A press cup for citrus hangs on two slanting links, and this part keeps it upright and in line as it travels 100 mm. It stands in a 14 mm bore in the cup's neck, whose floor is 10.5 mm below a 10 mm cross axle and whose mouth is 19.5 mm above it, and the axle passes through it; at the bottom of the stroke its two fixed guide bushes, 14 mm in bore, extend from 119 to 153 mm above the axle. There the links push it sideways at the axle with 0.9 kN. It has to run without oil, near acid juice, and 30,000 a year are required.

The side push bends the ram most where it enters the lower bush: 0.9 kN × 119 mm = 107 Nm. On a 13.9 mm bar, with a section modulus of 264 mm³, that is 405 MPa. Annealed 304 would bend, so it is cold-drawn 304 bar, ordered with a guaranteed yield above that.

It is ground 0.1 mm under the bores and polished, to run dry in the bushes.

The length is 167 mm. At the bottom of the stroke the top still stands 3 mm above the upper bush, so the full guide length works when the side push is greatest. The top edge is rounded to 1.5 mm.

The 10 mm cross hole leaves only 2 mm of metal on each side. That is acceptable, because it lies inside the cup's neck, where the bending is small.

CAD program (CadQuery, mm):

```python
"""Ram. Its origin lies on the wrist axle, which pins it in the cup."""

import cadquery as cq

PLAY = 0.1
RAM_D = 14
RAM_L = 167
RAM_EDGE = 1.5
RAM_CHAMFER = 0.5
WRIST_D = 10
RAM_END = -10.5  # it stands on the floor of its bore

ram = (
    cq.Workplane("XY", origin=(0, 0, RAM_END))
    .circle((RAM_D - PLAY) / 2)
    .extrude(RAM_L)
    .faces("<Z")
    .edges()
    .chamfer(RAM_CHAMFER)
    .faces(">Z")
    .edges()
    .fillet(RAM_EDGE)
)
wrist = cq.Workplane("XZ").circle(WRIST_D / 2).extrude(RAM_D, both=True)

result = ram.cut(wrist)
```
